- Stirs the medium in a one-litre, round-bottomed dissolution vessel.
- USP <711> sets its shape: 74.5 ± 0.5 mm wide at the top, 42 mm at the bottom, 19 mm high, 4 mm thick, with sides on a 41.5 mm radius.
- It sits in a slot 4.1 mm wide and 19 mm deep, across the end of a 9.525 mm stem of 316 stainless steel, and must stay there for good, without crevices that hold residue.
- Turns at up to 250 rpm; a jam puts about 38 N on one tip.
- Water, buffers and dilute acid at 37 °C; washed by hand after each run.
- 4,000 a year.

The standard leaves only material, making and corners open. The blade is welded to a 316 stem, so it is 316 too: the joint is sealed, and the metals corrode alike. It is laser cut from 4 mm sheet and tumbled, then passivated after welding, because heat spoils the surface's resistance.

Sharp upper tips would cut fingers during washing, so they are rounded to 1.2 mm. Rounding alone would make the blade too narrow. The outline therefore runs 0.7 mm past the nominal width on each side before it is rounded, and the finished blade measures 74.5 mm.

A jam's 38 N acts 32 mm from the stem. Over a 19 × 4 mm section that is 24 MPa, far below yield. The blade has no holes, which would hold residue.

CAD program (build123d, mm):

```python
"""Paddle blade."""

from build123d import *

BLADE_TOP, BLADE_BOTTOM, BLADE_H, BLADE_T, BLADE_R = 74.5, 42, 19, 4, 41.5  # USP apparatus 2 paddle, welded into its stem

with BuildPart() as blade:
    with BuildSketch() as outline:
        with BuildLine():
            Line((-BLADE_BOTTOM / 2, 0), (BLADE_BOTTOM / 2, 0))
            RadiusArc((BLADE_BOTTOM / 2, 0), (BLADE_TOP / 2 + 0.7, BLADE_H), -BLADE_R)
            Line((BLADE_TOP / 2 + 0.7, BLADE_H), (-BLADE_TOP / 2 - 0.7, BLADE_H))
            RadiusArc((-BLADE_TOP / 2 - 0.7, BLADE_H), (-BLADE_BOTTOM / 2, 0), -BLADE_R)
        make_face()
        fillet(outline.vertices().group_by(Axis.Y)[-1], 1.2)
    extrude(amount=BLADE_T)

result = blade.part
```
